Design the gear that takes a servomotor's torque to the first axis of a robot. Measured from the motor's flange, the 32 mm shaft has a shoulder at 5 mm and ends at 58 mm; its key is 10 mm wide, stands 3 mm proud and runs from 8 to 55 mm. The mating wheel has module 3 and 100 teeth, lies between 46 and 66 mm, and its axis is 180 mm away. The flat back of the reducer's case lies across the gear's free end at 68 mm. Motor and gear go in together through a 74 mm bore, and the gear must come off the shaft without force on the motor's bearings. It runs in oil at up to 4,500 rpm and 55 N m at the peak, and reverses all the time. Yearly need: 1,500.

An axis distance of 180 mm with 100 teeth of module 3 leaves 20 teeth for the pinion. Its tip circle is 66 mm and passes the 74 mm bore.

The teeth are 24 mm wide, from 43 to 67 mm, and so overlap the wheel on both sides and stay 1 mm clear of the reducer's case. A 48 mm hub reaches back from them to the shaft's shoulder, which sets the position.

A press fit would load the motor's bearings, so the bore is ground to 32.02 mm and slides on. An M6 set screw at 90° to the key holds it endwise. The key carries the torque: 55 / 0.016 = 3.4 kN on 3 x 37 mm between its round ends, or 31 MPa.

The tooth force is 55 / 0.03 = 1.8 kN at 14 m/s. I finish-hob tempered 42CrMo4, induction-harden only the teeth and polish them. The rest stays tough, and the set screw's hole is tapped before hardening. At the keyway's corners 6 mm of metal remain below the teeth.

The model, in FreeCAD:

```python
"""A1 pinion. z runs from the hub's end on the shaft's shoulder, 5 mm from the motor's flange, toward the shaft's free end."""

import math
import FreeCAD as App
import Part
from FreeCAD import Vector


def polar(radius, angle):
    return Vector(radius * math.cos(math.radians(angle)), radius * math.sin(math.radians(angle)), 0)


KEYS = {10: (8, 5, 3.3)}  # DIN 6885, by width: height, depth in the shaft, depth in the hub
EDGE = 0.5
PLAY = 0.04
SHAFT, KEY = 32, 10
MODULE, TEETH, START, END = 3, 20, 38, 62
BACKLASH = 0.18
A1_PINION_HUB = 48  # the pinion slides over the motor's key up to the shaft's shoulder, and a set screw, laid in threadlocker, holds it there
SET_SCREW = 6
Z_AXIS = Vector(0, 0, 1)


def gear_blank():
    hub, tip, bore = A1_PINION_HUB / 2, MODULE * (TEETH + 2) / 2, (SHAFT + PLAY / 2) / 2
    points = [
        (hub - EDGE, 0), (hub, EDGE), (hub, START),
        (tip - EDGE, START), (tip, START + EDGE), (tip, END - EDGE), (tip - EDGE, END),
        (bore + EDGE, END), (bore, END - EDGE), (bore, EDGE), (bore + EDGE, 0),
    ]
    half_section = Part.Face(Part.makePolygon([Vector(r, 0, z) for r, z in points + points[:1]]))
    blank = half_section.revolve(Vector(0, 0, 0), Z_AXIS, 360)
    # the seam lies in a tooth space
    return blank.rotated(Vector(0, 0, 0), Z_AXIS, 180 / TEETH)


def flank(module, teeth, backlash=BACKLASH):
    """An involute flank of 20 degrees from root to tip, as (radius, angle from the tooth's middle)."""
    pitch = module * teeth / 2
    base, root, tip = pitch * math.cos(math.radians(20)), pitch - 1.25 * module, pitch + module

    def involute(r):
        angle = math.acos(min(base / r, 1))
        return math.tan(angle) - angle

    radii = [root] + [base + (tip - base) * k / 3 for k in range(4)]
    return [(r, math.degrees((math.pi * module - backlash) / (4 * pitch) + involute(pitch) - involute(r))) for r in radii]


def tooth_spaces():
    """The spaces between the teeth; each flank is the arc that lies on the involute."""
    (root, low), *flanks = flank(MODULE, TEETH)
    rim, gap = MODULE * TEETH / 2 + 2 * MODULE, 360 / TEETH
    sides = [[polar(r, half) for r, half in flanks], [polar(r, gap - half) for r, half in flanks]]
    edges = [Part.Arc(a, (b + c) * 0.5 + (b + c - a - d) * (1 / 16), d).toShape() for a, b, c, d in sides]
    tips = [side[-1] for side in sides]
    leads = [tip + edge.tangentAt(edge.LastParameter) * 0.2 for tip, edge in zip(tips, edges)]
    mouth = Part.makePolygon([tips[0], leads[0], polar(rim, gap / 2), leads[1], tips[1]])
    floor = Part.makePolygon([sides[1][0], polar(root, gap - low), polar(root, low), sides[0][0]])
    profile = Part.Wire([edges[0], *mouth.Edges, edges[1], *floor.Edges])
    space = Part.Face(profile).extrude(Vector(0, 0, END - START))
    space.translate(Vector(0, 0, START))
    return [space.rotated(Vector(0, 0, 0), Z_AXIS, k * gap) for k in range(TEETH)]


def hub_keyway():
    width = KEY + PLAY / 2
    return Part.makeBox(SHAFT / 2 + KEYS[KEY][2], width, END, Vector(0, -width / 2, 0))


def set_screw_hole():
    depth = (A1_PINION_HUB - SHAFT) / 2
    return Part.makeCylinder(SET_SCREW / 2, depth + 1.5, Vector(0, A1_PINION_HUB / 2 + 1, START / 2), Vector(0, -1, 0))


result = gear_blank().cut(hub_keyway()).cut(set_screw_hole()).cut(tooth_spaces()).removeSplitter()
Part.show(result)
```
